Two chains of a small vehicle are tightened by a part that presses on their side plates, and one form must suit both. It turns on a fixed aluminium journal, 11.8 mm across and 32.4 mm long, between a wall and a 16 mm collar. Measured from the wall, one chain is centred at 12 mm and is 6.2 mm wide, while the other has two rows and runs from 18.5 to 31.1 mm; there is room for 35 mm across. The chains pass at about 0.5 m/s in open dust, and press with up to 350 N for moments in hard braking. The shop makes 20 a year.

One roller has to serve chains in two different lanes. A plain cylinder across the full width does that, with no teeth to time and no flanges to place. It is 32 mm long, which leaves 0.4 mm of end play and covers both lanes.

Acetal runs on the aluminium journal without a bearing, and is soft enough to spare the chain's plates. The bore is reamed to 12 mm, 0.2 mm over the journal, for swelling and dust.

The outside is 24 mm, so 6 mm of wall lies under the chain. At 350 N the narrower chain presses the bore hardest, with 350 / (11.8 x 6.2) = 4.8 MPa, which acetal bears for moments. The part is turned and reamed from rod.

CAD program (CadQuery, mm):

```python
"""Idler."""

import cadquery as cq

LEAD_IN = 0.3
IDLER_D = 24
IDLER_L = 32
IDLER_BORE = 12

# The outside of the turned piece, with broken edges
piece = cq.Workplane("XY").circle(IDLER_D / 2).extrude(IDLER_L).edges("%CIRCLE").chamfer(0.5)

# The bore has a lead-in at each end
piece = (
    piece.cut(cq.Workplane("XY").circle(IDLER_BORE / 2).extrude(IDLER_L))
    .faces("<Z or >Z")
    .edges(cq.selectors.RadiusNthSelector(0))
    .chamfer(LEAD_IN)
)

result = piece
```
